A cable bundle 41 mm thick rises through the middle of the robot's first reducer, and it must be kept apart from the gear oil. Heights are from the floor. The reducer's carrier stands still and has a 100 mm bore from 246 to 289, and again from 318 to 327; the part is to be fixed in the lower one, and goes in from below. Above, a gear with a 102 mm bore spins round it. The column turns round it too, at up to 120°/s, and carries a 100 × 120 × 12 mm shaft seal from 413 to 425. Water can lie on the column's floor, at 414. Below, the cables come in under the base's roof, at 215. Make 1,500 a year.

The oil side needs a tight seat below and a smooth running surface above, so I turn one tube from C45, hard-chrome its upper part for the seal's lip, and then grind it to size.

It has two diameters. The upper part is 99.96 mm and slides through the carrier from below. The seat that follows is 100.08 mm and presses into the lower bore over about 40 mm. An O-ring groove at 256 mm closes that joint to oil. The ring stands 0.5 mm proud, and a square edge on the carrier's bore would cut it on the way in. So I ask the reducer's maker for a 20° lead-in at 246 mm that opens to 101.2 mm over a length of 1.7 mm; the groove lies well above it.

The bore is 88 mm, which leaves a 6 mm wall and plenty of room for a 41 mm bundle to twist. Both ends flare to 92 mm so that no sharp edge meets the cables. The top stands at 440 mm, 15 above the seal, so water on the floor doesn't run down the cable way. The lower end is at 205 mm, just under the roof.

The top's outer edge has to open the seal's lip. The seal already sits in the column when the tube comes up into it, and a 1.5 mm, 45° chamfer would narrow the tube only to 97 mm. A lip for a 100 mm shaft needs about 94.5 mm, at 30° or less, or it can fold over or tear. So the edge tapers to 94.5 mm over a length of 5 mm, at 29°, with a 3 mm radius where it meets the running surface. That leaves a rim 1.25 mm wide round the flared bore.

CAD program (CadQuery, mm):

```python
"""Cable tube."""

import cadquery as cq

FIT = 0.04
O_RING_GROOVE = {1.5: (1.25, 2), 2: (1.5, 2.8), 3: (2.5, 4)}
R1_BORE = 100
TUBE_TOP = 440


def groove_of(seal):
    """Place, root diameter and width of an O-ring's groove."""
    d, z, cord = seal
    depth, width = O_RING_GROOVE[cord]
    return z - width / 2, d - 2 * depth, width


TUBE_SEAT, TUBE_TRACK = R1_BORE / 2 + FIT, (R1_BORE - FIT) / 2  # it is pressed into the carrier, and hard-chromed and then ground for the seal's lip
LIP_LEAD = (94.5, 5, 3)  # the taper that opens the seal's lip: end diameter, length, radius where it meets the running surface
CABLE_TUBE = [(46, 205), (TUBE_SEAT - 1, 205), (TUBE_SEAT, 206), (TUBE_SEAT, 288), (TUBE_TRACK, 290), (TUBE_TRACK, TUBE_TOP - LIP_LEAD[1]), (LIP_LEAD[0] / 2, TUBE_TOP), (46, TUBE_TOP), (44, TUBE_TOP - 4), (44, 209)]
TUBE_SEAL = (R1_BORE, 256, 2)  # an O-ring in a spigot of that diameter: d, z, cord

tube = (
    cq.Workplane("XZ")
    .polyline(CABLE_TUBE)
    .close()
    .revolve(360, (0, 0, 0), (0, 1, 0))
    .edges("%CIRCLE")
    .filter(lambda e: abs(e.Center().z - (TUBE_TOP - LIP_LEAD[1])) < 0.01)
    .fillet(LIP_LEAD[2])
)

at, root, width = groove_of(TUBE_SEAL)
groove = (
    cq.Workplane("XY", origin=(0, 0, at))
    .circle(root / 2 + 10)
    .circle(root / 2)
    .extrude(width)
)

result = tube.cut(groove)
```
